A cable chain brings two vacuum tubes to the gantry's lifting arm. Please design what ties the chain's moving end to the arm, and shield that end on the side toward the carriage.

Datum is the arm's middle plane, at the lower end of the space you may use. The arm's flat side reaches from 40 mm in front of the plane to 25 mm behind it. It has M4 threads, 8 mm deep, 33 mm in front and 19 mm behind, at heights of 20 and 70 mm. The chain's end is 72 mm wide, stands 33 mm high on its seat and has a floor 4 mm thick. Its two M4 screws sit ±15 mm from the plane, 110 mm up, with their heads on the chain's side.

The carriage plate's face is 80 mm in front of the plane, and the arm runs past it at 0.96 m/s. Dowels stand 8 mm out of that face. It also carries the arm's ball blocks, which reach to 45.5 mm in front of the plane. Seen from the chain, their sides lie 4 mm deeper than the arm's flat side. Chain and tubes pull with up to 50 N. Sixty a year.

The chain's screws come from outside and the arm lies right behind, so there is no room for nuts. The threads go into the bracket itself, which is why it is 5 mm thick. An M4 x 8 screw passes the chain's 4 mm floor and ends 1 mm short of the arm.

It is an angle, laser-cut from S235 and folded once, 150 mm long and powder coated. The 77 mm leg lies on the arm, with four 4.5 mm holes over the arm's threads. These are at 20 and 70 mm, below the chain's end, so a key reaches them with the chain in place.

The other leg stands out 40 mm and is the shield. The chain's end reaches 5 + 33 = 38 mm from the arm, so a 36 mm leg would stop 2 mm short of its outer edge. This leg reaches 2 mm past it. Its inner face is 11 mm from the chain's side. Its outer face is 52 mm from the middle plane, which leaves 28 mm to the carriage plate and 20 mm to its dowels. The ball blocks come nearer: the fold reaches 12 mm past the front edge of the arm's flat side, and they pass 4 mm behind it. Nothing may stick out of the bracket's back there. The fold also stiffens the plate along its length.

The part in OpenSCAD (millimetres):

```openscad
// Chain bracket. x runs up the arm from the bracket's lower end, y runs back from the arm's middle plane and z out from its flat side; its flange shields the chain's end.

$fn = 96;
eps = 0.01;

CLEAR_4 = 4.5;
LAND_Y = -40;
ARM_BACK = 25;
END_SCREW = 30;
END_GAUGE = 30;
CHAIN_BRACKET_T = 5;
CHAIN_BRACKET_W = 40;
CHAIN_BRACKET_L = 150;
CHAIN_BRACKET_Y = -52;
CHAIN_BRACKET_Z = 2250;
CHAIN_BRACKET_SCREWS = [for (y = [LAND_Y + 7, ARM_BACK - 6], z = [20, 70]) [y, z]];
Z_CHAIN_END = 2390.0555;

t = CHAIN_BRACKET_T;

function arc(centre, r, from, to, steps = 24) =
    [for (i = [0 : steps])
        let (a = from + (to - from) * i / steps)
        centre + r * [cos(a), sin(a)]];

// The section of the sheet; the bend's inner radius is t.
module folded() {
    bend = [CHAIN_BRACKET_Y + 2 * t, 2 * t];
    polygon(concat(
        [[CHAIN_BRACKET_Y, CHAIN_BRACKET_W]],
        arc(bend, 2 * t, 180, 270),
        [[ARM_BACK, 0], [ARM_BACK, t]],
        arc(bend, t, 270, 180),
        [[CHAIN_BRACKET_Y + t, CHAIN_BRACKET_W]]
    ));
}

module drill(x, y, d) {
    translate([x, y, -eps])
        cylinder(d = d, h = t + 2 * eps);
}

difference() {
    rotate([90, 0, 90])
        linear_extrude(CHAIN_BRACKET_L)
            folded();

    for (p = CHAIN_BRACKET_SCREWS)
        drill(p[1], p[0], CLEAR_4);

    // M4 threads at their major diameter
    for (s = [-1, 1])
        drill(Z_CHAIN_END - END_SCREW - CHAIN_BRACKET_Z, s * END_GAUGE / 2, 4);
}
```
